A crank pulls a lift arm through this link, with up to 12.5 kN and always in tension, each time a robot raises its load. The two pins are 136.5 mm apart. Both have 20 mm journals, 12.3 mm long between a collar and a circlip, and run in 20 x 23 x 12 mm PTFE bronze bushes. At its lowest the arm's pin is 23 mm above a steel floor plate, which the link must not touch. The robots work in dusty halls, and the operator's fitters replace worn bushes themselves. 400 are needed a year.

Because the load only ever pulls, buckling plays no part and a flat bar with two eyes is enough. It is laser-cut from S355 and faced on both sides to 12 mm, so it fits between collar and circlip with 0.3 mm of play.

The eyes are 38 mm across. That leaves 4 mm over the floor plate at the lowest point, and 7.5 mm of steel each side of the 23 mm bore: 12.5 kN over 180 mm² is 69 MPa. The bar between them is 26 mm wide and sees 40 MPa. Radii of 20 mm lead from bar to eye.

Both eyes are bored after cutting, since a laser edge is too rough for a pressed bush. The bushes need no grease and can be pressed out singly.

CAD program (FreeCAD, mm):

```python
"""Connecting rod."""

import math

import FreeCAD as App
import Part
from FreeCAD import Vector

LINK_T = 12
PIN_D = 20
ROD = 136.5

END_R = 19
HALF_W = 13
FILLET_R = 20


def holes(shape, points, d):
    cutters = [Part.makeCylinder(d / 2, LINK_T + 2, Vector(x, y, -1)) for x, y in points]
    return shape.cut(cutters)


def arc(a, b, c):
    return Part.Arc(Vector(*a), Vector(*b), Vector(*c)).toShape()


def line(a, b):
    return Part.LineSegment(Vector(*a), Vector(*b)).toShape()


length = ROD

# Fillet centre, touching both the end circle and the straight side
cy = HALF_W + FILLET_R
cx = math.sqrt((END_R + FILLET_R) ** 2 - cy ** 2)

# Tangent point on the end circle
tx = cx * END_R / (END_R + FILLET_R)
ty = cy * END_R / (END_R + FILLET_R)

# Middle of the fillet arc
mid = (math.atan2(-cy, -cx) - math.pi / 2) / 2
mx = cx + FILLET_R * math.cos(mid)
my = cy + FILLET_R * math.sin(mid)

outline = Part.Wire([
    arc((tx, -ty), (-END_R, 0), (tx, ty)),
    arc((tx, ty), (mx, my), (cx, HALF_W)),
    line((cx, HALF_W), (length - cx, HALF_W)),
    arc((length - cx, HALF_W), (length - mx, my), (length - tx, ty)),
    arc((length - tx, ty), (length + END_R, 0), (length - tx, -ty)),
    arc((length - tx, -ty), (length - mx, -my), (length - cx, -HALF_W)),
    line((length - cx, -HALF_W), (cx, -HALF_W)),
    arc((cx, -HALF_W), (mx, -my), (tx, -ty)),
])

p = Part.Face(outline).extrude(Vector(0, 0, LINK_T))
p = holes(p, [(0, 0), (length, 0)], PIN_D + 3)

result = p
Part.show(result)
```
